- Closes the rear of a motor, guides its rear bearing, and carries the brake, the circuit board and the posts under the joint's cap.
- Datum: the motor casing's rear face, z = 0, positive outward.
- Casing: 80 mm bore; M3 threads at 43 mm radius, at ±19° (heat sink), ±60° and ±120° (board posts) and ±90°. Long screws to the gear pass at ±30° and ±150°.
- Bearing 25 × 37 × 7 mm from z = −6 to 1, preloaded by a wave washer 0.8 mm high. A 28.6 mm nut turns there, up to z = 4.
- Windings end at z = −2, between 27 and 39 mm radius.
- Brake: foot at z = 4, three M3 screws at 28 mm radius, at 90°, 210° and 330°, reaching 4 mm in; 2 N m.
- Four cap posts: M3 studs 5 mm long, at 36 mm radius, at ±45° and ±135°.
- Motor leads leave at 0°, 35.5 mm radius, a row 6.6 mm wide with a plug already on.
- Other leads pass outside 48 mm radius.
- 1,800 a year.

This is a stepped disc, turned from 6061 and then drilled and notched.

A 1.5 mm pilot centres it in the casing. Its hub covers 6.3 mm of the bearing's width, and a lip with a 31 mm bore backs the wave washer while clearing the nut.

Inside the pilot the disc is 5.5 mm thick. That takes the 5 mm studs of the cap posts and the brake screws' 4 mm of thread, and still stays 0.5 mm off the windings. A push on the cap therefore goes through the posts into this plate.

All the rim's holes share one circle of 43 mm radius. The rim stands 4.5 mm beyond it, a screw and a half, so it measures 95 mm and is 4 mm thick.

The leads can't be threaded through a closed hole with their plug on. I cut an 8 mm notch, open at the rim, and they drop in sideways.

The model, in build123d:

```python
"""Large end cover. The motor's leads lie in an open notch, so their plug stays on.
Heights are the whole joint's: the motor casing's rear face, the brief's z = 0, lies at z = 98 here."""

import math
from collections import namedtuple
from types import SimpleNamespace as Sizes
from build123d import *

CLEAR = {2: 2.4, 2.5: 2.9, 3: 3.4, 4: 4.5, 6: 6.6, 8: 9}
SLIP = 0.02
LEAD_IN = 0.5
Screws = namedtuple("Screws", "d length r count start seat mirrored", defaults=[False])
Race = namedtuple("Race", "name bore outside width")
LARGE_SEAM = Sizes(name="Large", dowels="Large", r=59.5, bore=49, inside=42.5, length=16, count=24, dowel=4, dowel_length=10, dowel_r=53.5, o_ring=(92, 2, 2.65))
HARNESS_PLUG = (10.2, 10, 5.2)
LARGE = Sizes(
    name="Large", seam=LARGE_SEAM, out=72, branch=74, wall=4.5, rim=39.5, slant=25, blend=(66.5, 64, 85),
    barrel=[(-72, 59.3, 2), (-40, 61.3, 2), (-8, 62.5, 2), (20, 61.8, 2.02), (45, 59.3, 2.16), (62, 56.2, 2.36), (75, 53, 2.6)],
    cap_top=[], crown=(80, 43, 76, 37.6, 3, 35), cap_line=None, boss=10, cap_screw=12,
    # The drive, in heights from the middle of its band
    # Gear unit, motor and brake are sized after catalogue ones, with flanges and holes as ordered for this housing
    plate=(4, 11, 12), hub=41, pilot=12, tube_boss=25, washer=(0.4, 0.8, 1.6),
    ring=(42.5, 28), gear_r=46, gear_flange=(55, 25), ledge=36, spline=(32, 43, 53), spline_pilot=33.5, cup_boss=20,
    tube=(7, 8.5, 8.5, 8.95), tube_end=138.5, tube_seal=Race("seal", 18, 24, 3), guide=Sizes(deck=14, rim=23, slope=30, tie=19.5),
    shaft_bore=10, cam_pilot=14, shaft_flange=(22, 56.5), front_at=63, rotor_seat=13, rear_at=92, nut=14.3, tail=12, shaft_end=121.5, flat=0.7,
    front=Race("6806", 30, 42, 7), rear=Race("6805", 25, 37, 7), steady=Race("6703", 17, 23, 4), seal=Race("seal", 33, 40, 4), retainer=31, boss_ring=21,
    stator=(25, 40, 76, 92), winding=4, casing_end=98, cover_hub=22, lead_r=35.5, lead_d=1.8, notch=8,
    brake=(32, 117), magnet=(9.8, 17.2), sensor_r=13.48, board=Sizes(r=51, hole=9, flat=42, at=130, plugs=34, motor=47.6, brake=(-44, 0)), brake_lead=180,
    post=Sizes(d=3, r=36, flats=5.5, stud=5), standoff=Sizes(d=3, flats=5.5, stud=10), power_plug=("Harness plug", HARNESS_PLUG),
    flange_screws=Screws(6, 16, 26, 8, 0, 4), mount_screws=Screws(4, 16, 51, 16, 11.25, 17), spline_screws=Screws(4, 12, 38.5, 12, 15, 48.5),
    casing_screws=Screws(3, 55, 43, 2, 30, 102, True), shaft_screws=Screws(3, 12, 18.5, 4, 45, 44), retainer_screws=Screws(3, 10, 27, 3, 90, 57),
    cover_screws=Screws(3, 10, 43, 2, 90, 102), brake_screws=Screws(3, 16, 28, 3, 90, 114), board_screws=Screws(3, 6, 43, 2, 60, 131.6, True),
    wire=2.2, ratio=120, rated=140, peak=217, speed=180,
    gear="strain wave reducer unit, size 25, 120:1, with sealed crossed roller output bearing on a pitch circle of 85, 258 N m tilting", gear_grams=(620, 600, 250, 90, 180),
    motor="frameless servo motor 80 x 16, 48 V, 1.5 N m, 12 A, with winding thermistor", motor_grams=(480, 185),
    brake_name="spring-applied brake 64 x 15, 2 N m, 24 V 7 W", brake_grams=(260, 35))
POST_COUNT = 4
POST_START = 45
SINK = Sizes(at=38.6, thick=12, width=35, tunnel=(8, 11), recess=(21, 0.75), pad=(20, 1), screws=LARGE.board_screws._replace(length=40, count=1, start=19))


def bevelled(profile):
    """The corners of a turned profile of (radius, height) points; a third number chamfers that corner."""
    points = []
    for before, corner, after in zip(profile[-1:] + profile, profile, profile[1:] + profile[:1]):
        for other in (before, after) if len(corner) > 2 else ():
            share = corner[2] / math.dist(corner[:2], other[:2])
            points.append(tuple(c + (o - c) * share for c, o in zip(corner[:2], other)))
        if len(corner) == 2:
            points.append(corner)
    return points


def section(profile):
    return Face(Wire.make_polygon([(r, 0, z) for r, z in bevelled(profile)]))


def turned(profile):
    with BuildPart() as part:
        revolve(section(profile), Axis.Z)
    return part.part


def ring(inner, outer, low, high):
    return [(inner, low), (outer, low), (outer, high), (inner, high)]


def circle_of(screws, z=None, up=False):
    """The places of a circle of screws; up turns their tips toward +z."""
    angles = [side * (screws.start + 360 * k / screws.count) for k in range(screws.count) for side in (1, -1)[:1 + screws.mirrored]]
    return [Rot(0, 0, angle) * Pos(screws.r, 0, screws.seat if z is None else z) * Rot(180 * up, 0, 0) for angle in angles]


def posts_of(j, z):
    return circle_of(Screws(j.post.d, 0, j.post.r, POST_COUNT, POST_START, z))


def cut_at(tool, places):
    with Locations(*places):
        add(tool, mode=Mode.SUBTRACT, clean=False)


def bore(d, low, high):
    return turned(ring(0, d / 2, low, high))


def rim_screws(j):
    """What passes through the end cover into threads in the casing's rim: its own screws, the studs of the board's standoffs, and the heat sink's screws."""
    studs = j.board_screws._replace(length=j.standoff.stud, seat=j.cover_screws.seat)
    return [j.cover_screws, studs] + [SINK.screws] * (j is LARGE)


def rear_seat(j):
    """The radius of the lip behind the wave washer, and its height."""
    return (j.rear.bore + j.rear.outside) / 4, j.rear_at + j.rear.width + j.washer[1]


def cover_rim(j):
    """It stands a screw and a half beyond its screws. That is wider than the gear's pilot, so the motor goes in from the cap's side."""
    return j.cover_screws.r + 1.5 * j.cover_screws.d


def end_cover_profile(j):
    (lip, floor), top, pilot, under = rear_seat(j), j.cover_screws.seat, j.stator[1] - SLIP / 2, j.casing_end - 1.5
    start = j.rear_at + 0.7
    return [(j.rear.outside / 2, start, LEAD_IN), (j.cover_hub, start, 0.3), (j.cover_hub, under), (pilot, under, 0.3), (pilot, j.casing_end), (cover_rim(j), j.casing_end, 0.3),
            (cover_rim(j), top, 0.3), (lip, top), (lip, floor), (j.rear.outside / 2, floor)]


j = LARGE

top = j.cover_screws.seat
with BuildPart() as cover:
    revolve(section(end_cover_profile(j)), Axis.Z)
    for screws in rim_screws(j) + [j.casing_screws]:
        cut_at(bore(CLEAR[screws.d], -10, 0), circle_of(screws, top))
    cut_at(bore(j.brake_screws.d, -10, 0), circle_of(j.brake_screws, top))
    cut_at(bore(j.post.d, -10, 0), posts_of(j, top))
    with Locations((j.lead_r - j.notch / 2, 0, top)):
        Box(j.gear_r, j.notch, 10, align=(Align.MIN, Align.CENTER, Align.MAX), mode=Mode.SUBTRACT)

result = cover.part
```
